Design the seal between the hull lid of a duct washing robot and the flange of the bearing collar that carries its turret; 100 are needed a year. From the collar's axis, the body is 66 mm in diameter and passes a 66.4 mm hole in the lid, the flange is 88 mm across, and four M4 screws stand on a radius of 39.5, each through a metal ring 8 mm across and 1 mm thick that sets the gap. The lid is bare sheet, not machined flat, and the joint meets jets of water at 95 °C with grease and alkaline cleaner.

Bare sheet is never quite flat, so a thin hard gasket would leak between the screws. I use closed-cell FKM sponge, which follows the sheet and stands the hot, greasy water. It is 1.5 mm thick and the metal rings stop the flange at 1 mm, so the squeeze is always 33%, however hard the screws are tightened.

The bore matches the lid's 66.4 mm hole, and the 84 mm outside stays 2 mm within the flange's edge. Four 8 mm notches hold the rings in place during assembly. Inside each notch an unbroken band of 2.3 mm remains, so the seal runs inside the screws and no screw hole crosses it.

A knife plotter cuts the outline from sheet. It must not be cut by laser: burnt FKM gives off hydrogen fluoride, which is poisonous and corrodes the machine. For 100 pieces a year a cutting die isn't worth its cost.

CAD program (build123d, mm):

```python
"""Collar gasket. Seals inside the screws; its notches hold the shim rings."""

import math
from build123d import *

SPONGE = 1.5
COLLAR_HOLE = 66.4
COLLAR_GASKET_D = 84
SHIM_D = 8
COLLAR_SCREW_R = 39.5


def polar(r, angle):
    return r * math.cos(math.radians(angle)), r * math.sin(math.radians(angle))


def ring_of(r, count, start=45):
    return [polar(r, start + 360 * k / count) for k in range(count)]


def circles(points, d, mode=Mode.SUBTRACT):
    with Locations(*points):
        Circle(d / 2, mode=mode)


with BuildPart() as gasket:
    with BuildSketch():
        Circle(COLLAR_GASKET_D / 2)
        Circle(COLLAR_HOLE / 2, mode=Mode.SUBTRACT)
        circles(ring_of(COLLAR_SCREW_R, 4), SHIM_D)
    extrude(amount=SPONGE)

result = gasket.part
```
